Inside a small steel-string guitar, this block ties the neck to the body. Measure from the outer face of the body's neck end and the crest of the top. The sides there are 2.3 mm thick and flat for 31 mm each way from the centre. The top's underside is 2.8 mm down, arched across to 12 m radius. The back's inner face is 84.1 mm down at the sides' inner face, falls 2.5 degrees towards the tail and is arched to 4.6 m. The neck's dovetail tenon drops in from above: 16 mm long, 60 high, 36 wide at its end, narrowing 6 degrees a side downwards and 14 degrees a side towards the neck, with 8 mm lower corners. A 4 mm key must reach a 7 mm rod barrel at the tenon's end, 6.2 mm down, from a point 10 mm down and 93 mm inside. The strings pull 845 N, 10 mm above the crest. We need 400 a year.

Taking the top as the pivot, the strings try to tip the neck with 845 x 0.010 = 8.5 N·m, which pulls the heel's foot outwards with about 140 N over 60 mm. The dovetail's flanks must hold that, so I put plenty of mahogany round them. The block is 60 mm wide and 36 thick, which leaves about 12 mm beside the socket at its widest and 21 mm behind it.

It is sawn to its side profile, with the lower end sloped to the back, and then milled. The socket is open at the top for a dovetail cutter. It has 1 mm of room behind the tenon and more below, but none on the flanks, so the tenon wedges home before it bottoms. A 6 mm slot, open at the top and with its floor 11 mm below the crest, lets the key through but is too narrow for the 7 mm barrel to slide into. The inner upright edges have 8 mm chamfers.

The part in FreeCAD (millimetres):

```python
"""Neck block."""

import math

import FreeCAD as App
import Part
from FreeCAD import Vector

OUTLINE = [(32, 320, 9), (0, 115, 68), (0, 185, 48), (49, 69, -58), (27, 95, 26), (0, 81, 72), (0, 150, 15)]
DEPTH, BACK_TILT = 108, 2.5  # at the tail; the body is shallower at the neck
TOP_R, BACK_R = 12000, 4600  # both plates are arched across the grain only, not domed lengthwise
TOP_T, BACK_T, SIDE_T = 2.8, 2.5, 2.3
BLOCK_W = 60
NECK_BLOCK_T = 36
BLOCK_CHAMFER = 8
KEY_WAY = 6
KEY_Z = -10
TENON_L, TENON_H, TENON_W, TENON_TAPER, DOVETAIL, TENON_R = 16, 60, 36, 6, 14, 8
TRUSS_ROD_H = 9  # height
TRUSS_ROD_BAR = 3  # thickness of the flat bar, on the fingerboard's side
ROD_PLAY = 0.2  # in its channel


def tan(degrees):
    return math.tan(math.radians(degrees))


def sag(x, radius):
    return radius - math.sqrt(radius**2 - x**2)


def body_length():
    """The length of the body, summed along the straights and arcs of its outline."""
    y, way = 0, 0
    for straight, radius, angle in OUTLINE:
        start, end = math.radians(way), math.radians(way + angle)
        y += straight * math.sin(start)
        y += math.copysign(radius, angle) * (math.cos(start) - math.cos(end))
        way += angle
    return y


BODY_L = body_length()
ROD_Z = -(TRUSS_ROD_H + TRUSS_ROD_BAR) / 2 - ROD_PLAY


def block_corners(y0, y1, origin=0):
    """A block seen from the side, between the top and the sloping back."""
    floor = [(y, (origin + y) * tan(BACK_TILT) + BACK_T + sag(BLOCK_W / 2, BACK_R) + 0.01 - DEPTH) for y in (y0, y1)]
    top = -TOP_T - sag(BLOCK_W / 2, TOP_R)
    return [(y0, top), *floor, (y1, top)]


NECK_BLOCK = block_corners(-SIDE_T - NECK_BLOCK_T, -SIDE_T, BODY_L)


def dovetail_end(play, inset=0):
    """The tapered dovetail at its wide end. The socket has play behind and under the tenon and none on its flanks, which draw the heel against the sides."""
    wide = TENON_W / 2 + play * tan(DOVETAIL)
    bottom, top = -TENON_H - 2 * play, 20
    # the rounded corners keep their centres as the flanks move in
    x = wide + bottom * tan(TENON_TAPER) - TENON_R * tan((90 - TENON_TAPER) / 2)
    z = bottom + TENON_R
    radius = TENON_R - inset
    angles = [math.radians(a) for a in (-TENON_TAPER, -(90 + TENON_TAPER) / 2, -90)]
    right = [Vector(x + radius * math.cos(a), 0, z + radius * math.sin(a)) for a in angles]
    left = [Vector(-p.x, 0, p.z) for p in reversed(right)]
    top_x = wide + top * tan(TENON_TAPER) - inset / math.cos(math.radians(TENON_TAPER))
    top_right, top_left = Vector(top_x, 0, top), Vector(-top_x, 0, top)
    curves = [
        Part.LineSegment(top_right, right[0]),
        Part.Arc(*right),
        Part.LineSegment(right[2], left[0]),
        Part.Arc(*left),
        Part.LineSegment(left[2], top_left),
        Part.LineSegment(top_left, top_right),
    ]
    return Part.Wire([curve.toShape() for curve in curves])


def dovetail(play):
    length = TENON_L + play
    wide_end = dovetail_end(play)
    wide_end.translate(Vector(0, -length, 0))
    narrow_end = dovetail_end(play, length * tan(DOVETAIL))
    return Part.makeLoft([wide_end, narrow_end], True, True)


# the rod key's way, too narrow for the rod to slide into
key_r = KEY_WAY / 2
key_z = (ROD_Z + KEY_Z) / 2
key_arc = Part.Arc(Vector(-key_r, 0, key_z), Vector(0, 0, key_z - key_r), Vector(key_r, 0, key_z))
key_sides = Part.makePolygon(
    [
        Vector(key_r, 0, key_z),
        Vector(key_r, 0, -key_z),
        Vector(-key_r, 0, -key_z),
        Vector(-key_r, 0, key_z),
    ]
)
key_way = Part.Face(Part.Wire([key_arc.toShape(), *key_sides.Edges])).extrude(Vector(0, -2 * NECK_BLOCK_T, 0))

corners = [Vector(-BLOCK_W / 2, y, z) for y, z in NECK_BLOCK]
block = Part.Face(Part.makePolygon([*corners, corners[0]])).extrude(Vector(BLOCK_W, 0, 0))

# the upright edges on the inside of the body
inner_edges = [
    edge
    for edge in block.Edges
    if abs(edge.CenterOfMass.y - NECK_BLOCK[0][0]) < 0.01 and abs(edge.CenterOfMass.x) > 1
]
block = block.makeChamfer(BLOCK_CHAMFER, inner_edges)

result = block.cut(dovetail(1)).cut(key_way)
Part.show(result)
```
